Please design the vessel of a single-use shake flask for cell culture. It holds 3 L, and the user reads the level from 1 L upward in 100 mL steps.

It stands in a shaker clamp for bases of 225 to 235 mm, or on a flat mat, at 80 rpm and 37 °C. The closure has a 70 mm bore with a round thread of 6.35 mm pitch, whose crests stand at 65.7 mm. It seals on the rim with a soft liner, and its skirt reaches 20 mm below the rim. A vent and three tubes hang from it and pass the mouth within a 57 mm circle. The tubes reach down near the floor.

A full flask is lifted by the closure, 34 N. Keep the vessel under 350 g. It is gamma irradiated and used once. We need 20,000 a year, with cheap tooling.

The user must see the level, and a weld all round the vessel is unwelcome, so this is one blow moulding in clear polycarbonate. About 150,000 mm² at 1.6 mm wall weighs 290 g, inside the 350 g.

The base is 230 mm for the clamp, and a cone at 30° to the vertical leads to the neck. The neck is 70 mm across where the thread runs and ends in a 65.2 mm lip, which passes inside the closure's 65.7 mm crests. The mouth is 62 mm clear, enough for the 57 mm circle.

A floor that warps outward would rock. It is pushed up by 5 mm as a vault 130 mm wide, which leaves two feet. A vault draws with two mould halves, while a round dome would need a moving base insert.

The marks stand 0.35 mm proud and face along the same pull. At 1 L they are about 2.5 mm apart, so 0.9 mm wide lines stay distinct. Without figures the user would have to count the 21 lines to tell 1.4 L from 2.4 L, so raised figures 1, 2 and 3, 5 mm high, stand level with their lines on the free side of the scale's upright. They are drawn in straight bars as wide as the lines. A raised frame on the other side takes a label.

CAD program (FreeCAD, mm):

```python
"""Flask."""

import FreeCAD as App
import Part
from FreeCAD import Vector
from math import pi, radians, sin, tan

BASE_D, HEEL_R, BELLY_R, SHOULDER_R = 230, 24, 30, 25
CONE_Z, CONE_ANGLE = 35, 30
NECK_D, BEAD_D, BEAD_Z = 66.5, 72, 222
NECK_Z = CONE_Z + (BASE_D - NECK_D) / 2 / tan(radians(CONE_ANGLE))
WALL = 1.6
PUSH_W, PUSH_UP = 130, 5  # the floor is pushed up as a vault between two feet, as a round dome would need a base insert
THREAD_D = 70
LIP_D, LIP_H, LIP_RAMP = 65.2, 1.2, 1.4  # the cap's crests pass over this lip, and the thread runs out into it
MARKS = range(1000, 3001, 100)  # mL
MARK_W, MARK_LONG, MARK_SHORT, MARK_HIGH = 0.9, 12, 6, 0.35
# Figures of the full litres, in bars (y, z from the line, width, height); seen from outside, +y is to the left
FIGURES = {1000: [(2, -2.5, 3, MARK_W), (3.05, -2.5, MARK_W, 5), (3.05, 1.6, 1.95, MARK_W)],
           2000: [(2, -2.5, 3, MARK_W), (2, -0.45, 3, MARK_W), (2, 1.6, 3, MARK_W), (2, -0.45, MARK_W, 2.95), (4.1, -2.5, MARK_W, 2.95)],
           3000: [(2, -2.5, 3, MARK_W), (2, -0.45, 3, MARK_W), (2, 1.6, 3, MARK_W), (2, -2.5, MARK_W, 5)]}
FRAME_Z, FRAME_W, FRAME_H = 85, 28, 20
SEAM_Z, SEAM_W = 26, 0.4
TOP_Z = 253
ROOF = 2.5
SEAL_T, SEAL_SQUEEZE = 6.5, 1  # 10 Shore A; it takes 110 N, or 2.5 N m on the cap with the rim wetted
ROOF_Z = TOP_Z - ROOF
RIM_Z = ROOF_Z - SEAL_T + SEAL_SQUEEZE


def flask_section(grow=0):
    """Half the section of the flask's outside, grown by that much."""
    r, neck, crest, lip = BASE_D / 2, NECK_D / 2, THREAD_D / 2, LIP_D / 2
    half = [(r, 0, HEEL_R), (r, CONE_Z, BELLY_R),
            (neck, NECK_Z, SHOULDER_R), (neck, BEAD_Z - 7, 15),
            (BEAD_D / 2, BEAD_Z - 1, 2), (BEAD_D / 2, BEAD_Z + 1.5, 2), (crest, BEAD_Z + 2.8, 2),
            (crest, RIM_Z - LIP_H - LIP_RAMP, 1.8), (lip, RIM_Z - LIP_H, 0.6), (lip, TOP_Z, 0)]
    bottom = Vector(0, 0, -grow)
    edges, end, before = [], bottom, Vector(0, 0, 0)
    for (x, z, radius), (next_x, next_z, _) in zip(half, half[1:]):
        corner = Vector(x, 0, z)
        back = (before - corner).normalize()
        ahead = (Vector(next_x, 0, next_z) - corner).normalize()
        middle = (back + ahead).normalize()
        angle = middle.getAngle(ahead)
        centre = corner + middle * (radius / sin(angle))
        tangent = radius / tan(angle)
        # growing widens the convex arcs and tightens the concave ones
        convex = back.cross(ahead).y > 0
        scale = 1 + (grow if convex else -grow) / radius
        arc = [centre + (p - centre) * scale
               for p in (corner + back * tangent, centre - middle * radius, corner + ahead * tangent)]
        edges += [Part.makeLine(end, arc[0]), Part.Arc(*arc).toShape()]
        end, before = arc[2], corner
    edges += Part.makePolygon([end, Vector(lip + grow, 0, RIM_Z), Vector(0, 0, RIM_Z), bottom]).Edges
    return Part.Face(Part.Wire(edges))


def flask_body(grow=0):
    vault = PUSH_W ** 2 / (8 * PUSH_UP) + PUSH_UP / 2
    body = flask_section(grow).revolve(Vector(0, 0, 0), Vector(0, 0, 1), 360)
    push = Part.makeCylinder(vault - grow, 2 * BASE_D, Vector(0, 0, -BASE_D))
    push = push.rotated(Vector(0, 0, 0), Vector(0, 1, 0), 90).translated(Vector(0, 0, PUSH_UP - vault))
    return body.cut(push)


def mark_heights():
    """The level of each graduated volume, summed in slices of the inside."""
    base = flask_body(-WALL).common(
        Part.makeBox(BASE_D, BASE_D, 2 * SEAM_Z, Vector(-BASE_D / 2, -BASE_D / 2, -SEAM_Z)))
    step, levels, volume = 0.5, [], base.Volume / 1000
    room, z = flask_section(-WALL), SEAM_Z + step / 2
    while volume < MARKS[-1]:
        chord = room.common(Part.makeLine(Vector(0, 0, z), Vector(BASE_D, 0, z)))
        ends = [v.X for v in chord.Vertexes]
        more = pi * (max(ends) ** 2 - min(ends) ** 2) * step / 1000
        levels += [z + step * ((mark - volume) / more - 0.5) for mark in MARKS if volume < mark <= volume + more]
        volume, z = volume + more, z + step
    return levels


def rounded_bar(width, height, radius):
    """A bar along +x at the label's height, with its long edges rounded."""
    bar = Part.makeBox(BASE_D, width, height, Vector(0, -width / 2, FRAME_Z - height / 2))
    return bar.makeFillet(radius, [e for e in bar.Edges if abs(e.Length - BASE_D) < 1e-6])


def flask_outside():
    levels = mark_heights()

    # scale
    scale = []
    for mark, z in zip(MARKS, levels):
        width = MARK_SHORT if mark % 200 else MARK_LONG
        scale.append(Part.makeBox(BASE_D, width, MARK_W, Vector(-BASE_D, -width, z - MARK_W / 2)))
        scale += [Part.makeBox(BASE_D, wide, high, Vector(-BASE_D, y, z + up))
                  for y, up, wide, high in FIGURES.get(mark, [])]
    spine = Part.makeBox(BASE_D, MARK_W, levels[-1] - levels[0] + MARK_W,
                         Vector(-BASE_D, -MARK_W / 2, levels[0] - MARK_W / 2))

    # label frame
    frame = rounded_bar(FRAME_W, FRAME_H, 3).cut(
        rounded_bar(FRAME_W - 2 * MARK_W, FRAME_H - 2 * MARK_W, 3 - MARK_W))
    marks = spine.multiFuse(scale + [frame]).removeSplitter()
    marks = marks.common(flask_body(MARK_HIGH)).removeSplitter()

    # seam of the mould's halves, from the base's seam to the neck's bead
    section = flask_section(SEAM_W / 3).rotated(Vector(0, 0, 0), Vector(0, 0, 1), 90)
    seam = section.translated(Vector(-SEAM_W / 2, 0, 0)).extrude(Vector(SEAM_W, 0, 0))
    seam = seam.common(Part.makeBox(BASE_D, 2 * BASE_D, BEAD_Z - SEAM_Z, Vector(-BASE_D / 2, -BASE_D, SEAM_Z)))
    seam = seam.fuse(seam.mirror(Vector(0, 0, 0), Vector(0, 1, 0))).removeSplitter()

    # seam of the base
    ring = Part.makeCylinder(BASE_D / 2 + SEAM_W / 2, SEAM_W, Vector(0, 0, SEAM_Z - SEAM_W / 2))

    return flask_body().multiFuse([marks, seam, ring]).removeSplitter()


flask = flask_outside().cut(flask_body(-WALL)).removeSplitter()

result = flask
Part.show(result)
```
